- The post stands in the middle of a machine's side guard, between two horizontal steel rails to which it is joined for good.
- Datum: top of the lower rail. The upper rail's underside is 580 mm above.
- Two clear panes, fixed to the rails, meet in front of it with a 10 mm gap. Its outer face lies in the plane of their backs.
- On its inner face it carries a laser sensor that watches a stack 960 mm away. The sensor's two M5 screws are 173 and 207 mm above the datum, on the post's centreline, and only the inner side can be reached.
- People lean on the guard: take 500 N at mid-height.
- Six a year.

A person's 500 N at the middle of 580 mm gives at most 73 N m. A 40 × 60 × 5 mm box section with rounded corners, bent about its weaker axis, sees 8 MPa.

The 60 mm side faces the panes. It covers their 10 mm gap with 25 mm to spare on each side, so both edges are backed when someone pushes. The sensor's screws set the wall: there is no way to hold a nut inside a closed tube, so the M5 threads are cut into the steel itself, and 5 mm gives them one diameter of length.

The bar is S235, sawn to 580 mm, then drilled and tapped before welding. A 4 mm vent in the outer face lets air out when the rails close its ends.

The part in build123d (millimetres):

```python
"""Upper upright."""

from build123d import *

V = Vector
UP = V(0, 0, 1)
RIGHT = V(1, 0, 0)
BACK = V(0, 1, 0)
SIDES = (-1, 1)
ON_BASE = (Align.CENTER, Align.CENTER, Align.MIN)
BIG = (200, 200, 6)
DEEP = (100, 200, 4)
BAR = (40, 60, 5)
VENT = 4
FAR = V(3800, 100)
SIDE = V(3800, 1860)
HALF = BIG[0] / 2
SIDE_FLANGE = (168, 216, 8)
SIDE_PAD_T = 12
SIDE_START = FAR.Y + HALF + SIDE_PAD_T + SIDE_FLANGE[2]
SIDE_SPAN = SIDE.Y - HALF - SIDE_START
SIDE_RAIL_Z = 1740
GUARD_X, GUARD_Y, GUARD_RAIL_Z = 3800, SIDE_START + SIDE_SPAN / 2, 1030
SENSOR_PITCH = 34
ROLLER_Z = 1215


def facing(point, way):
    """A place whose z axis points along way."""
    return Plane(V(point), z_dir=way).location


def lying(point, x, y):
    """A place with the given x and y axes."""
    return Plane(V(point), x_dir=x, z_dir=x.cross(y)).location


def spots(place, points):
    """Points of a piece, where they lie in the machine."""
    return [(place * Pos(p)).position for p in points]


def drill(d, way, depth, mouths, origin=(0, 0, 0)):
    """Holes in the piece being built, whose origin lies at origin."""
    with Locations(*[facing(V(p) - V(origin), way) for p in mouths]):
        Cylinder(d / 2, depth, align=ON_BASE, mode=Mode.SUBTRACT)


def member(axis, section, length, vented=True):
    """A length of box section from the origin along an axis."""
    width, height, wall = section
    plane, a, b = {"X": (Plane.YZ, width, height), "Y": (Plane.ZX, height, width), "Z": (Plane.XY, width, height)}[axis]
    with BuildPart() as tube:
        with BuildSketch(plane):
            RectangleRounded(a, b, 2 * wall)
            RectangleRounded(a - 2 * wall, b - 2 * wall, wall, mode=Mode.SUBTRACT)
        extrude(amount=length)
        if vented:
            out = BACK if axis == "X" else RIGHT
            drill(VENT, -out, wall, [plane.z_dir * min(length / 2, 360) + out * (width / 2)])
    return tube.part


SENSOR_HOLES = [V(s * SENSOR_PITCH / 2, 0) for s in SIDES]
STACK_SENSOR = lying((GUARD_X - BAR[0] / 2, GUARD_Y, ROLLER_Z + 35), UP, BACK)

foot = GUARD_RAIL_Z + BAR[1] / 2
with BuildPart() as bar:
    add(member("Z", BAR, SIDE_RAIL_Z - DEEP[1] / 2 - foot))
    drill(5, RIGHT, BAR[2], spots(STACK_SENSOR, SENSOR_HOLES), (GUARD_X, GUARD_Y, foot))

result = bar.part
```
